This is the turntable between a robot's base and its shoulder. It turns ±160° and carries 35 N m of tipping moment.

Datum: turning axis; z = 0 on the fixed deck, Ø144.
- Spindle nose Ø25 to z 18. Pulley hub Ø54 with its face at z 12. Six M4 threads below, on Ø40, first at 30°.
- Belt and bearing carrier fill radius 58 up to z 11.5.
- Two 10 mm cheeks stand at z 19, y ±48: M5 threads at x −24, 0, 24; Ø4 dowels at x ±12.
- End stop: a deck groove, radius 66, 7 wide, 7 deep; 11 N m. The stop sits at 0°.
- Homing magnet Ø5 × 2 underneath, radius 65, at 20°.
- Cable holders on top, M3: (29, 0), (37, 0), (−34, 28).
- A tool must reach drive screws at radii 37.1 and 59.1 from above.

Yearly need: 100.

Nearly everything here is round, so the disc is turned from 6061-T6 from both sides, then drilled, tapped and reamed on the mill.

It is Ø144 like the deck and runs 1 mm above it. A hollow of radius 60, 11 mm deep, clears the belt and its bearing carrier. That leaves a 7 mm web and a rim 12 mm wide and 18 mm high.

The web takes countersunk M4 screws from above and countersunk M5 screws from below, so no head stands in the belt's way. The dowel holes are blind, with about 4 mm of fit.

The rim is tapped M6 right through for the stop screw, which hangs into the deck's groove. It meets 11 N m / 66 mm = 167 N. The magnet's pocket is in the rim's underside.

Two Ø4.2 holes at radii 37.1 and 59.1 let a tool reach the drive screws as the disc is turned over them.

CAD program (CadQuery, mm):

```python
"""Disc. The deck's top, z = 0 in the brief, lies at z = 135 here."""

import math
import cadquery as cq

J1_RANGE = (-160, 160)
LEAD_IN = 0.5
CLEARANCE = {2: 2.4, 2.5: 2.9, 3: 3.4, 4: 4.5, 5: 5.5, 6: 6.6}
DOWEL = 4
DOWEL_DRILL = 3.85
MAGNET = 5
MAGNET_HEIGHT = 2


def polar(r, angle, centre=(0, 0)):
    return centre[0] + r * math.cos(math.radians(angle)), centre[1] + r * math.sin(math.radians(angle))


def ring(d, count, start=0, centre=(0, 0)):
    return [polar(d / 2, start + 360 * k / count, centre) for k in range(count)]


def grid(us, vs):
    return [(u, v) for u in us for v in vs]


def both(size):
    return -size, size


def belt_centres(pitch, teeth, small, big):
    """The distance of axes that a timing belt gives."""
    r, big_r = (n * pitch / (2 * math.pi) for n in (small, big))
    centres = teeth * pitch / 2
    for _ in range(60):
        lean = math.asin((big_r - r) / centres)
        centres += (teeth * pitch - 2 * centres * math.cos(lean) - r * (math.pi - 2 * lean) - big_r * (math.pi + 2 * lean)) / 2
    return round(centres, 2)


BASE_DRIVE_CIRCLE = 32
J1_BELT_CENTRES = belt_centres(pitch=3, teeth=81, small=18, big=72)
CABLE_POST_SCREWS = [(29, 0), (37, 0)]
DRUM_R = 72
DECK_HOLLOW = 60
BORE_R = 12.5
STOP_R = 66
J1_DRIVE_ANGLE = 97
DISC_UNDER, DISC_CEILING, DISC_TOP = 136, 147, 154
DISC_SCREWS = ring(40, 6, 30)
DISC_SADDLE, DISC_KEY_ANGLE, DISC_KEY_HOLE = (-34, 28), 41, 4.2
J1_SWITCH_R = 65
CHEEK_MIDDLE, CHEEK_SCREWS, CHEEK_DOWELS = 48, (-24, 0, 24), both(12)  # from the axis of J1
DISC_OUTLINE = [
    (BORE_R + LEAD_IN, DISC_CEILING),
    (DECK_HOLLOW, DISC_CEILING),
    (DECK_HOLLOW, DISC_UNDER + LEAD_IN),
    (DECK_HOLLOW + LEAD_IN, DISC_UNDER),
    (DRUM_R - LEAD_IN, DISC_UNDER),
    (DRUM_R, DISC_UNDER + LEAD_IN),
    (DRUM_R, DISC_TOP - 1),
    (DRUM_R - 1, DISC_TOP),
    (BORE_R + LEAD_IN, DISC_TOP),
    (BORE_R, DISC_TOP - LEAD_IN),
    (BORE_R, DISC_CEILING + LEAD_IN),
]
J1_MAGNET = polar(J1_SWITCH_R, 180 - J1_RANGE[1])

J1_MOTOR = polar(J1_BELT_CENTRES, J1_DRIVE_ANGLE)
J1_MOTOR_SCREWS = ring(BASE_DRIVE_CIRCLE, 4, J1_DRIVE_ANGLE - 45, J1_MOTOR)  # the first two also hold the bearing carrier
CHEEK_FOOT_SCREWS, CHEEK_FOOT_DOWELS = grid(CHEEK_SCREWS, both(CHEEK_MIDDLE)), grid(CHEEK_DOWELS, both(CHEEK_MIDDLE))
DISC_DOWEL_DEPTH = 4.5
DISC_KEY_HOLES = [polar(math.hypot(*screw), DISC_KEY_ANGLE) for screw in J1_MOTOR_SCREWS[1:3]]
key_holes = True

top = cq.Workplane("XY", origin=(0, 0, DISC_TOP))
ceiling = cq.Workplane(cq.Plane(origin=(0, 0, DISC_CEILING), xDir=(1, 0, 0), normal=(0, 0, -1)))

# a dowel hole with its lead-in and drill point, down from z = 0
drill_depth = DISC_DOWEL_DEPTH + 1
dowel_hole = (
    cq.Workplane("XZ")
    .polyline([
        (0, 0),
        (DOWEL / 2 + 0.3, 0),
        (DOWEL / 2, -0.3),
        (DOWEL / 2, -DISC_DOWEL_DEPTH),
        (DOWEL_DRILL / 2, -DISC_DOWEL_DEPTH),
        (DOWEL_DRILL / 2, -drill_depth),
        (0, -drill_depth - DOWEL_DRILL / 2 * math.tan(math.radians(20))),
    ])
    .close()
    .revolve(360, (0, 0, 0), (0, 1, 0))
    .val()
)

# hollow beneath for the belt
disc = cq.Workplane("XZ").polyline(DISC_OUTLINE).close().revolve(360, (0, 0, 0), (0, 1, 0))

# countersinks for ISO 10642 heads
disc = disc.copyWorkplane(top).pushPoints(DISC_SCREWS).cskHole(CLEARANCE[4], 2.24 * 4, 90)
disc = disc.copyWorkplane(ceiling).pushPoints(CHEEK_FOOT_SCREWS).cskHole(CLEARANCE[5], 2.24 * 5, 90)

disc = (
    disc.copyWorkplane(top)
    .pushPoints(CHEEK_FOOT_DOWELS)
    .cutEach(lambda place: dowel_hole.moved(place), True)
)

# tapped holes, M6 and M3
disc = disc.copyWorkplane(top).pushPoints([(STOP_R, 0)]).hole(6)
disc = disc.copyWorkplane(top).pushPoints([*CABLE_POST_SCREWS, DISC_SADDLE]).hole(3)

if key_holes:
    disc = disc.copyWorkplane(top).pushPoints(DISC_KEY_HOLES).hole(DISC_KEY_HOLE)

magnet_pocket = (
    cq.Workplane("XY", origin=(0, 0, DISC_UNDER - LEAD_IN))
    .pushPoints([J1_MAGNET])
    .circle((MAGNET + 0.1) / 2)
    .extrude(LEAD_IN + MAGNET_HEIGHT + 0.3)
)
disc = disc.cut(magnet_pocket)

result = disc
```
